This is the part of a robot's side brush that holds the bristles. It is pushed on a spindle from below and pulled off by hand to clear hair, perhaps once a week.

Taking the floor as zero, the spindle ends in a hexagon, 6 mm across flats, from 5.6 to 11 mm. Above that is a flange, 17 mm across, from 11 to 12.2 mm, then a collar of 8.5 mm. All this stands in a recess 38 mm across, roofed at 15 mm.

The bristles are bought as tufts, 2.6 mm thick and 44 mm long, each held in a drilled hole 6 mm deep by a wire staple. Their tips must sweep a radius of 51 mm and reach down to the floor. The brush turns at 125 rpm while the robot moves at 0.17 m/s, and needs up to 3 mN m. Keep 2 mm off the floor. 400,000 hubs a year.

A 44 mm tuft with 6 mm in its hole stands out 38 mm, so a reach of 51 mm makes the hub 26 mm across. The robot moves 82 mm in one turn; six tufts bring a new one past every 14 mm. Their holes slope 14 degrees down toward the floor.

Polypropylene suits both jobs: it holds staples and bends often without cracking. After moulding, the holes are drilled into six ribs 4.2 mm wide, which leave 0.8 mm beside each tuft while the rest stays thin.

A hexagonal socket, 6.2 mm across flats, takes the torque. Three claws between the ribs click over the flange. Each is 3 mm wide, 1.4 mm thick and catches by 0.5 mm; over 7.7 mm of length that is a strain of 1.5 x 1.4 x 0.5/7.7² = 1.8 %. The catches slope, so a firm pull releases them. Openings under the claws let the mould form them without slides. The hub clears the floor by 2.6 mm.

CAD program (CadQuery, mm):

```python
"""Brush hub."""

from math import cos, radians, sin, tan
import cadquery as cq

DRAFT, RIB_DRAFT = 1, 0.8
THIN_WALL = 1.4
RIB = 1.2
PLAY = 0.2
BARB = 0.6
TUFTS = 6
TUFT_D = 2.6
TUFT_Z = 5.9
TUFT_DROOP = 14
TUFT_DEPTH = 6
BRUSH_HUB_D = 26
BRUSH_HUB_Z = 2.6
BRUSH_HUB_H = 7.2
RECESS_Z = 15
FLANGE_D, FLANGE_Z, CLAW_W, CLAW_T, CLAW_RISE = 17, 11, 3, 1.4, 0.3  # three claws of the hub click over the flange of its spindle
SPINDLE_Z = 5.6
BRUSH_HEX = 6


def lean(height, angle=DRAFT):
    return height * tan(radians(angle))


def tapered(length, width, z0, z1, angle=DRAFT):
    """The rectangle at z0, extruded up to z1 and narrowing by its draft."""
    return cq.Workplane("XY", origin=(0, 0, z0)).rect(length, width).extrude(z1 - z0, taper=angle)


def section(*corners):
    """An upright section through corners (r, z)."""
    return cq.Workplane("XZ").polyline(corners).close()


def tuft_hole():
    """The hole of the first tuft; its axis points outward and droops toward the floor."""
    droop = radians(TUFT_DROOP)
    seat = cq.Plane(origin=(BRUSH_HUB_D / 2, 0, TUFT_Z), xDir=(0, 1, 0), normal=(cos(droop), 0, -sin(droop)))
    return cq.Workplane(seat).workplane(offset=-TUFT_DEPTH).circle(TUFT_D / 2).extrude(TUFT_DEPTH + 1)


def claw_window():
    """The opening under a claw of the brush hub, through which the mould forms its catch; that slopes, so a firm pull takes the brush off."""
    face_r, catch_z = FLANGE_D / 2 + 0.1, FLANGE_Z + RIB + 0.1
    return (
        section((face_r - 1.3, BRUSH_HUB_Z), (face_r + 0.15, BRUSH_HUB_Z), (face_r, catch_z),
                (face_r - BARB, catch_z + CLAW_RISE), (face_r - 1.15, catch_z + CLAW_RISE))
        .extrude(CLAW_W, both=True)
        .intersect(tapered(BRUSH_HUB_D, CLAW_W + 0.5, BRUSH_HUB_Z, RECESS_Z, RIB_DRAFT))
    )


def brush_hub_blank():
    """The hub as moulded, before the tufting machine drills it."""
    rim_r, top, socket_z = BRUSH_HUB_D / 2, BRUSH_HUB_Z + BRUSH_HUB_H, FLANGE_Z
    web_z, face_r, nose_z = BRUSH_HUB_Z + 2, FLANGE_D / 2 + 0.1, FLANGE_Z + RIB + 0.1 + CLAW_RISE

    # rim, web and socket boss
    hub = (
        section((0, BRUSH_HUB_Z + 0.8), (rim_r - 5.5, BRUSH_HUB_Z + 0.8), (rim_r - 4.5, BRUSH_HUB_Z),
                (rim_r - 0.1, BRUSH_HUB_Z), (rim_r, top), (rim_r - THIN_WALL, top),
                (rim_r - THIN_WALL - 0.1, web_z), (9.4 / 2 + lean(socket_z - web_z, RIB_DRAFT), web_z),
                (9.4 / 2, socket_z), (0, socket_z))
        .revolve(360, (0, 0), (0, 1))
        .faces("<Z").edges(cq.selectors.RadiusNthSelector(-1)).fillet(1.2)
    )

    # a block behind each tuft
    block = tapered(rim_r - 4.6, TUFT_D + 1.6, web_z, top - 0.2).translate((rim_r / 2 + 1.7, 0, 0))
    for k in range(TUFTS):
        hub = hub.union(block.rotate((0, 0, 0), (0, 0, 1), 360 / TUFTS * k))

    # hexagonal socket, with corners on the x axis
    socket = (
        cq.Workplane("XY", origin=(0, 0, socket_z))
        .polygon(6, (BRUSH_HEX + PLAY) / cos(radians(30)))
        .extrude(-(socket_z - (SPINDLE_Z - 0.6)), taper=RIB_DRAFT)
    )
    hub = hub.cut(socket)

    claw = (
        section((face_r - BARB, web_z), (face_r + CLAW_T + 0.2, web_z), (face_r + CLAW_T, nose_z + 1.5),
                (face_r + 0.1, nose_z + 1.5), (face_r - BARB, nose_z + 0.3))
        .extrude(CLAW_W, both=True)
        .intersect(tapered(BRUSH_HUB_D, CLAW_W + 0.1, web_z, RECESS_Z, RIB_DRAFT))
    )
    window = claw_window()
    for k in range(3):
        angle = 180 / TUFTS + 120 * k
        hub = hub.union(claw.rotate((0, 0, 0), (0, 0, 1), angle))
        hub = hub.cut(window.rotate((0, 0, 0), (0, 0, 1), angle))
    return hub


hub = brush_hub_blank()
hole = tuft_hole()
for k in range(TUFTS):
    hub = hub.cut(hole.rotate((0, 0, 0), (0, 0, 1), 360 / TUFTS * k))

result = hub
```
